A pipetting machine's column pulls itself along a toothed belt that is fixed at both ends of the base. This part holds one belt end against an anchor block.

Measured from the middle of the anchor's face (x along the belt, y out of the face) and from the bench (z):
- Anchor face: x ±7.5 mm, z 43 to 65, with M3 threads at x ±4, z 49.
- A plate lies overhead at z 65.
- Belt: HTD 3M, 9 mm wide, z 54 to 63, its smooth back on the face. It is 1.18 mm thick without its teeth. These point outward, 1.15 mm high and 2 mm wide at the root, with one at x = 0.
- Pull: 45 N from the drive, on top of the belt's tension.
- The belt must not creep or be crushed, and must come off for service.
- 1,000 a year.

Friction alone would let the belt creep, so the clamp grips its teeth. Five grooves at 3 mm pitch fit the 15 mm of anchor, and each tooth takes 45/5 = 9 N of the drive's pull. The grooves are 2.1 mm wide and 1.3 mm deep, just over the tooth.

Below the belt, a foot reaches down to the anchor's face. Above z 52.5 the clamp steps back by 1.18 mm, the belt's own thickness. The screws therefore press metal on metal, and the belt is held without being crushed. Two 3.4 mm holes pass M3 screws through the foot, clear of the belt.

It is milled from aluminium 6061-T6 with the grooves up, so that one side carries all the detail. At 5 mm thick, 2.5 mm is left behind the grooves. The top ends at z 64, 1 mm under the plate.

The model, in build123d:

```python
"""Belt clamp."""

import math
from typing import NamedTuple
from build123d import *

UP = (0, 0, 1)
RIGHT = (1, 0, 0)
BACK = (0, 1, 0)


def pair(x, y, z):
    return [(-x, y, z), (x, y, z)]


class Belt(NamedTuple):
    """A toothed belt: pitch, width, its land and back from the pitch line, half a tooth, and its pulleys' flanges."""
    pitch: float
    width: float
    land: float
    back: float
    tooth: tuple
    flange: float


CLEAR = {2: 2.4, 2.2: 2.5, 3: 3.4, 4: 4.5, 5: 5.5, 6: 6.6}
HTD3 = Belt(3, 9, 0.381, 0.8, ((0.354, 1.148), (0.8, 0.7), (1, 0)), 12)
DECK_Z = 65
X_RAIL_H = 13
BLOCK_TOP = DECK_Z - X_RAIL_H
TRACK_Z = BLOCK_TOP + 6.5
ANCHOR_L = 15


def outline(points, plane=Plane.XY):
    """A sketch through corners (u, v) or (u, v, radius)."""
    with BuildSketch(plane) as shape:
        Polygon(*[p[:2] for p in points], align=None)
        for radius in sorted({p[2] for p in points if len(p) > 2 and p[2]}):
            corners = [Vector(*p[:2]) for p in points if len(p) > 2 and p[2] == radius]
            fillet([v for v in shape.vertices() if any((Vector(v) - c).length < 1e-4 for c in corners)], radius)
    return shape.sketch


def rectangle(u0, u1, v0, v1, r=0):
    return [(u0, v0, r), (u1, v0, r), (u1, v1, r), (u0, v1, r)]


def prism(points, axis, start, end, mode=Mode.ADD):
    """An outline extruded along X (drawn in y, z), Y (in x, z) or Z (in x, y)."""
    plane = {"X": Plane.YZ.offset(start), "Y": Plane.XZ.offset(-start), "Z": Plane.XY.offset(start)}[axis]
    return extrude(outline(points, plane), amount=end - start, dir={"X": RIGHT, "Y": BACK, "Z": UP}[axis], mode=mode)


def turned(profile):
    """A half section (r, z) or (r, z, radius), revolved about z."""
    with BuildPart(mode=Mode.PRIVATE) as part:
        revolve(outline(profile, Plane.XZ), Axis.Z)
    return part.part


def facing(points, out):
    """A place at each point, with its z along out."""
    return [Plane(p, z_dir=(out * math.copysign(1, p[0]), 0, 0) if isinstance(out, int) else out).location for p in points]


def holes(points, out, *steps, lead=0, point=False):
    """Stepped holes from the face at each point, inward against out: each step a diameter and the depth at which it ends."""
    profile, above = [(0, 0)], 0
    for d, depth in steps:
        profile += [(d / 2 + lead, 0), (d / 2, -lead)] if lead and not above else [(d / 2, -above)]
        profile.append((d / 2, -depth))
        above = depth
    tool = turned(profile + [(0, -above - point * d / 2 * math.tan(math.radians(20)))])
    with Locations(*facing(points, out)):
        add(tool, mode=Mode.SUBTRACT)


def around(u, v, size, r=0):
    return rectangle(u - size[0] / 2, u + size[0] / 2, v - size[1] / 2, v + size[1] / 2, r)


land, low = HTD3.back + HTD3.land, TRACK_Z - HTD3.width / 2 - 1.5
with BuildPart() as clamp:
    prism([(0, 43), (5, 43), (5, DECK_Z - 1), (land, DECK_Z - 1), (land, low), (0, low)], "X", -ANCHOR_L / 2, ANCHOR_L / 2)
    for k in range(-2, 3):  # a groove for each of the belt's teeth
        prism(around(k * HTD3.pitch, low + 10.2, (2.1, 20), 1), "Y", land, land + 1.3, Mode.SUBTRACT)
    holes(pair(4, 5, 49), BACK, (CLEAR[3], 5))

result = clamp.part
```
